We need the rack that moves one gripper jaw. It lies in a channel under the jaw. Datum: pinion axis x 0, slot mid-plane y 0, channel roof z 0, jaw open, in mm.

The channel's side wall is at y -5.1, and it is free from x -25 to the foot's end at 19.5. The pinion has 12 teeth, module 0.5, 20 degrees, profile shift 0.4, from z -0.4 to -5.4. The jaw moves 13 toward +X. An identical rack works the pinion's other side, beyond the mid-plane.

A fixed key on the slot's floor ends at x 12, with its top at z -5.3; the floor is at -6.7. The rack must meet that end as the open stop, and clear the key elsewhere.

A screw comes down through the roof at x 15.5, y -3: its 2.48 mm shank reaches z -1.9, its M2 thread z -5.7.

Load about 130 N, 205 N at the stop. Greased, indoors. 6,000 a year.

Twelve tooth gaps cover the 13 mm of travel with the mesh's own length to spare. The pinion's shift puts the pitch line 3.2 mm from its axis. The teeth are thinned by 0.02 mm, the only backlash in this mesh.

The toothed part is 5 mm high, so it passes 0.3 mm above the key. Behind the tooth roots 1.27 mm of steel remain. The pinion pushes at its rolling circle, 3 mm from its axis and so 1.46 mm off the middle of this strip, and the 205 N at the stop give 205 / (1.27 x 5) = 32 MPa of pull and at most 6 x 205 x 1.46 / (5 x 1.27²) = 223 MPa of bending. That is 255 MPa in all, and the hardened steel's core yields at about 600. At the end it grows into a block, 7 mm long and 6.4 mm high, that reaches down behind the key. The block's inner face is the stop, and its body takes the screw: a 2.5 mm seat for the shank, then M2 right through. A 1.6 mm radius joins block and teeth.

It is milled from bright flat bar of 16MnCr5, with seat and thread in the same clamping, and then its teeth are cut. The teeth are case-hardened against wear, and the back is ground to fit the channel's wall.

CAD program (build123d, mm):

```python
"""Rack. Teeth toward +Y, the pitch line on the X axis, its top on z = 0. The block at its end takes the screw, and reaches down behind the key."""

import math
from build123d import *

LEAD_IN = 0.3  # chamfer at the mouth of every seat
MODULE = 0.5
PRESSURE_ANGLE = 20
RACK_BACKLASH = 0.02
SHIFT = 0.4  # profile shift of the pinion
PINION_TEETH = 12
LEAD = math.pi * MODULE
PINION_R = MODULE * PINION_TEETH / 2
GUIDE_PLAY = 0.03
CHANNEL_W = 5.1
KEY_L = 24
RACK_SCREW_AT = (15.5, -3)
RACK_SCREW_FIT = 2.5
RACK_FROM, RACK_TO, RACK_H = -16, 19, 5
RACK_BLOCK_W, RACK_BLOCK_H, RACK_BLOCK_R, RACK_SEAT_DEPTH = 4.2, 6.4, 1.6, 2.3
RACK_LINE = PINION_R + SHIFT * MODULE
RACK_BACK = CHANNEL_W - GUIDE_PLAY / 3
RACK_GAPS = range(-9, 3)  # counted from the gap that the pinion stands in


def turned(points):
    """A solid of revolution about Z from (diameter, z) corners."""
    with BuildPart() as solid:
        with BuildSketch(Plane.XZ):
            Polygon(*[(d / 2, z) for d, z in points], align=None)
        revolve(axis=Axis.Z)
    return solid.part


def seat(d, depth):
    """A flat-bottomed seat with its lead-in."""
    return turned([(0, 0), (d + 2 * LEAD_IN, 0), (d, -LEAD_IN), (d, -depth), (0, -depth)])


def rounded_outline(corners):
    with BuildSketch() as outline:
        Polygon(*[c[:2] for c in corners], align=None)
        for x, y, r in corners:
            if r:
                fillet(outline.vertices().sort_by_distance((x, y, 0))[0], r)
    return outline.sketch


RACK_HOLE = (RACK_SCREW_AT[0], RACK_SCREW_AT[1] + RACK_LINE)


def rack_corners(stock=0):
    """The rack's outline from above: x, y and radius of each corner; stock is left on its back."""
    back, block = RACK_LINE - RACK_BACK, KEY_L / 2
    return [(RACK_FROM, back - stock, 0), (RACK_TO, back - stock, 0), (RACK_TO, back + RACK_BLOCK_W, 0), (block, back + RACK_BLOCK_W, 0), (block, MODULE, RACK_BLOCK_R), (RACK_FROM, MODULE, 0)]


slope = math.tan(math.radians(PRESSURE_ANGLE))
root, mouth = (LEAD / 4 + RACK_BACKLASH / 2 + slope * y for y in (-1.25 * MODULE, MODULE))
with BuildPart() as rack:
    with BuildSketch():
        add(rounded_outline(rack_corners()))
        with Locations(*[(k * LEAD, 0) for k in RACK_GAPS]):
            Polygon((-root, -1.25 * MODULE), (root, -1.25 * MODULE), (mouth, MODULE), (-mouth, MODULE), align=None, mode=Mode.SUBTRACT)
    extrude(amount=-RACK_BLOCK_H)
    with Locations((KEY_L / 2, 0, -RACK_H)):
        Box(RACK_TO - RACK_FROM, 2 * RACK_BLOCK_W, RACK_H, align=(Align.MAX, Align.CENTER, Align.MAX), mode=Mode.SUBTRACT)
    with Locations(RACK_HOLE):  # M2
        add(seat(RACK_SCREW_FIT, RACK_SEAT_DEPTH), mode=Mode.SUBTRACT)
        Hole(1)

result = rack.part
```
